Inside the side wall of a small wheeled robot, this piece carries one wheel's shaft; 300 are needed a year. Measured inward from the wall's inner face, two 32 x 9 mm bearings lie at 6 to 15 and 21.5 to 30.5 mm, a 28 x 4 mm shaft seal sits outside them on a 20 mm collar, and a gearbox plate closes the inner end at 37 mm, drawn up by four M6 bolts on 22 mm (upright) x 50 mm and centred by two 4 mm dowels 50 mm apart. The wall is 2 mm thick with a 26.3 mm hole on the axle and a 6.6 mm hole for each bolt, the floor lies 22 mm below the axle and meets the wall in a 2 mm inside radius, and the wheel puts up to 76 N on the shaft 45 mm outside the wall's inner face, in cement dust.

The overhung wheel loads the outer bearing with 76 x 71 / 15.5 = 350 N, so both bearings need one true, stiff seat. I mill the block from 6061-T6 and bore it from the gearbox side: 32 mm for the bearings, 28 mm for the seal, 21 mm at the mouth. Each step is smaller than the last, so one set-up cuts them all in line. The step from 32 to 28 mm is the outer bearing's stop.

A 26 mm pilot, 2.5 mm long, passes through the wall and alone sets the axle's place. The block is therefore 42 mm high, which leaves 1 mm over the floor; resting on the floor as well would fight the pilot. A 2 mm chamfer round the outer face clears the fold.

The four 6.6 mm bolt holes run right through, so the same bolts clamp wall, block and gearbox plate. Above and below the bearings the wall is 5 mm.

The part in CadQuery (millimetres):

```python
"""Bearing block. Carries a wheel's two bearings and its seal in one stepped bore.
z runs outward along the axle from the robot's middle, with the wall's inner face at z = 133; x points down."""

import cadquery as cq

CLEAR_M6 = 6.6
DOWEL_SEAT = 3.98
DOWEL_DEPTH = 5
EDGE = 0.3

WHEEL_D = 180
AXLE_Z = WHEEL_D / 2
BOX_W = 270
BOX_Z = 66
SHEET = 2
FLOOR_Z, WALL_X = BOX_Z + SHEET, BOX_W / 2 - SHEET
WHEEL_BEARING = (15, 32, 9)  # 6002
_, BLOCK_BORE, WHEEL_BEARING_W = WHEEL_BEARING
BLOCK_GAP = 1  # under the block, which its pilot in the side wall alone locates
BLOCK_Z, BLOCK_H, BLOCK_W, BLOCK_CORNER, BLOCK_CHAMFER = 96, 2 * (AXLE_Z - FLOOR_Z - BLOCK_GAP), 66, 4, 2
BLOCK_PILOT, BLOCK_PILOT_END, BLOCK_MOUTH = 26, 135.5, 21
WHEEL_SPACER_L = 6.5
WHEEL_BEARING_Z = BLOCK_Z + WHEEL_SPACER_L
COLLAR_Z = WHEEL_BEARING_Z + 2 * WHEEL_BEARING_W + WHEEL_SPACER_L
SEAL_D = 28
SEAL_END = 131.5
BOLT_SPAN = (22, 50)

# The stepped bore's half section, as (radius, z), with a lead-in chamfer at each mouth
BLOCK_SEATS = [
    (0, BLOCK_Z),
    (BLOCK_BORE / 2 + EDGE, BLOCK_Z),
    (BLOCK_BORE / 2, BLOCK_Z + EDGE),
    (BLOCK_BORE / 2, COLLAR_Z),
    (SEAL_D / 2 + EDGE, COLLAR_Z),
    (SEAL_D / 2, COLLAR_Z + EDGE),
    (SEAL_D / 2, SEAL_END),
    (BLOCK_MOUTH / 2 + EDGE, SEAL_END),
    (BLOCK_MOUTH / 2, SEAL_END + EDGE),
    (BLOCK_MOUTH / 2, BLOCK_PILOT_END - EDGE),
    (BLOCK_MOUTH / 2 + EDGE, BLOCK_PILOT_END),
    (0, BLOCK_PILOT_END),
]

inner_face = cq.Workplane("XY", origin=(0, 0, BLOCK_Z))
wall_face = cq.Workplane("XY", origin=(0, 0, WALL_X))

block = (
    inner_face.rect(BLOCK_H, BLOCK_W)
    .extrude(WALL_X - BLOCK_Z)
    .edges("|Z")
    .fillet(BLOCK_CORNER)
    .faces(">Z")
    .edges()
    .chamfer(BLOCK_CHAMFER)  # clears the tub's bend
)
pilot = wall_face.circle(BLOCK_PILOT / 2).extrude(BLOCK_PILOT_END - WALL_X)
seats = cq.Workplane("XZ").polyline(BLOCK_SEATS).close().revolve(360, (0, 0), (0, 1))
bolts = inner_face.rarray(*BOLT_SPAN, 2, 2).circle(CLEAR_M6 / 2).extrude(WALL_X - BLOCK_Z)
pins = (
    inner_face.pushPoints([(0, BOLT_SPAN[1] / 2), (0, -BOLT_SPAN[1] / 2)])
    .circle(DOWEL_SEAT / 2)
    .extrude(DOWEL_DEPTH)
)

result = block.union(pilot).cut(seats).cut(bolts).cut(pins)
```
